Please design the cap for the top of a toy robot's head. It should look like a red glass lamp, though nothing lights it. We need 100,000 a year.

Take as datum the head's vertical axis where it meets the ridge across the crown. From the ridge the crown falls 0.26 mm per mm toward the face and 0.035 mm per mm toward the back. It is 19.2 mm wide at the ridge, and reaches 12.2 mm forward and 11.6 mm back. On the axis is a round hole of 11.1 mm through a 1.5 mm wall, with free space below to 3.2 mm under the ridge.

The toy's nominal height leaves 4.4 mm above the ridge. The cap is cemented on. A child who gets hold of it may pull with 70 N.

A clear red look and knocks on the highest point of the toy both point to polycarbonate, injection moulded. The cap rises 4.2 mm above the ridge, inside the 4.4 mm allowed, with a wall of 1.3 mm.

Its rim is cut to the two slopes of the crown, so it also shows which way round it goes. The outline stays just inside the head's edge, so no lip stands out for a fingernail.

A ring-shaped spigot of 11 mm drops into the hole with 0.05 mm all round for cement. It reaches 2.2 mm below the ridge. Because the crown slopes, that is 0.8 mm of depth at the front and 2 mm at the back. The cemented band is about 45 mm², so 70 N means 1.6 MPa in shear, to be confirmed by a pull test. The spigot is hollow, which avoids a thick lump under the clear top. Its wall is 0.7 mm at the tip and about 0.75 mm at the root, which is 58% of the cap's 1.3 mm, where about 60% is the usual limit. A wall of 1.05 mm at the root would be some 80%, and a ring-shaped sink mark would show.

CAD program (FreeCAD, mm):

```python
"""Dome. The brief's datum, where the head's axis meets the ridge, lies at (0, -3, 195.6) here; the face looks toward -y, and z is up."""

import math
import FreeCAD as App
import Part
from FreeCAD import Vector

END_DRAFT = 2.0
NECK_Y = -3


def tan(degrees):
    return math.tan(math.radians(degrees))


def flipped(points):
    """The same corners on the other side of the centre line."""
    return [(-p[0], *p[1:]) for p in reversed(points)]


def spans(lengths, blends, closed):
    """Straights and blends along a line of corners, as lists of (corner, next corner, share of the way)."""
    count, ends, out = len(blends), [], []
    for k, length in enumerate(lengths):
        a, b = blends[k] / length, blends[(k + 1) % count] / length
        ends.append((a / (a + b),) * 2 if a + b > 0.8 else (a, 1 - b))
    for k, (a, b) in enumerate(ends):
        n = (k + 1) % count
        if b > a:
            out.append([(k, n, a), (k, n, b)])
        if blends[n] and (closed or n < count - 1):
            out.append([(k, n, b), (k, n, 1), (n, (n + 1) % count, ends[n][0])])
    return out


def levelled(ring):
    """A section's corners laid into their mean plane, so that it can close the body."""
    centre = sum(ring, Vector()) / len(ring)
    normal = sum(((a - centre).cross(b - centre) for a, b in zip(ring, ring[1:] + ring[:1])), Vector())
    normal.normalize()
    return [p - normal * (p - centre).dot(normal) for p in ring], normal


def sunk(net, depth):
    """A net of sections moved inward by depth, for the inside of a wall."""
    rows, columns = len(net), len(net[0])
    way = math.copysign(1, levelled(net[rows // 2])[1].dot(sum(net[-1], Vector()) - sum(net[0], Vector())))
    caps = {0: levelled(net[0])[1] * way, rows - 1: levelled(net[-1])[1] * -way}
    moved = [[] for _ in net]
    for i in range(rows):
        for j in range(columns):
            along = [(net[i + s][j] - net[i][j]) * s for s in (-1, 1) if 0 <= i + s < rows]
            across = [(net[i][(j + s) % columns] - net[i][j]) * s for s in (-1, 1)]
            normals = [a.cross(b).normalize() * way for a in along for b in across]
            if i in caps:
                normals += [caps[i]] * 2
            shift = Vector()
            for _ in range(12):
                lack = [(depth - n.dot(shift)) / len(normals) for n in normals]
                shift = shift + sum((n * f for f, n in zip(lack, normals)), Vector())
            moved[i].append(net[i][j] + shift)
    return moved


def blend_loft(net, row_blends, corner_blends, depth=0.0):
    """A loft through sections of corners, straight from corner to corner, with every crease blended over its given length.
    With depth: the same body, that far under the skin."""
    columns = len(net[0])
    steps = [sum((b - a).Length for a, b in zip(*pair)) / columns for pair in zip(net, net[1:])]
    sides = [sum((ring[(j + 1) % columns] - ring[j]).Length for ring in net) / len(net) for j in range(columns)]
    if depth:
        net = sunk(net, depth)
    net = [levelled(net[0])[0], *net[1:-1], levelled(net[-1])[0]]
    along = spans(steps, [b * (b > depth) for b in row_blends], False)
    across = spans(sides, [b * (b > depth) for b in corner_blends], True)

    def point(row, column):
        (i, k, s), (j, n, t) = row, column
        return (net[i][j] * (1 - t) + net[i][n] * t) * (1 - s) + (net[k][j] * (1 - t) + net[k][n] * t) * s

    def curve(points):
        bezier = Part.BezierCurve()
        bezier.setPoles(points)
        return bezier.toShape()

    def patch(band, strip):
        surface = Part.BezierSurface()
        surface.increase(len(band) - 1, len(strip) - 1)
        for u, r in enumerate(band, 1):
            for v, c in enumerate(strip, 1):
                surface.setPole(u, v, point(r, c))
        return surface.toShape()

    faces = [patch(band, strip) for band in along for strip in across]
    for row in (along[0][0], along[-1][-1]):
        faces.append(Part.Face(Part.Wire([curve([point(row, c) for c in strip]) for strip in across])))
    return Part.makeSolid(Part.makeShell(faces))


CROWN_Z = 195.6
BROW_SLOPE = 0.26
DOME_SPIGOT_D = 11
DOME_PLAN = [(2.6, -11.8), (8, -6.4), (9.5, 1), (8, 8), (3, 11.2)]


def dome_body(depth=0.0):
    def ring(size, height, tip):
        return [Vector(x * size, NECK_Y + y * size, height + tip * min(y * size, 0)) for x, y in DOME_PLAN + flipped(DOME_PLAN)]
    return blend_loft([ring(1.03, 188, 0), ring(1, CROWN_Z + 0.5, BROW_SLOPE), ring(0.64, 198.9, 0.22), ring(0.2, 199.8, 0)], [0, 1, 4, 0], [5] * 10, depth)


def under_crown(lift=0.0):
    """All that lies under the head's top, which falls both ways from the ridge."""
    ridge = [(NECK_Y - 40, CROWN_Z - 40 * BROW_SLOPE), (NECK_Y, CROWN_Z), (NECK_Y + 40, CROWN_Z - 40 * tan(END_DRAFT))]
    outline = [(y, z + lift) for y, z in ridge] + [(NECK_Y + 40, 160), (NECK_Y - 40, 160)]
    points = [Vector(-40, y, z) for y, z in outline]
    return Part.Face(Part.makePolygon(points + points[:1])).extrude(Vector(80, 0, 0))


dome = dome_body().cut(dome_body(1.3)).cut(under_crown(0.02))
# the spigot's wall is about 0.75 at its root, so that no sink mark shows on top
spigot_base = Vector(0, NECK_Y, 193.4)
spigot = Part.makeCylinder(DOME_SPIGOT_D / 2, 200 - 193.4, spigot_base)
spigot = spigot.cut(Part.makeCone(DOME_SPIGOT_D / 2 - 0.7, DOME_SPIGOT_D / 2 - 0.8, 200 - 193.4, spigot_base))
dome = dome.fuse(spigot.common(dome_body(0.6))).removeSplitter()

result = dome
Part.show(result)
```
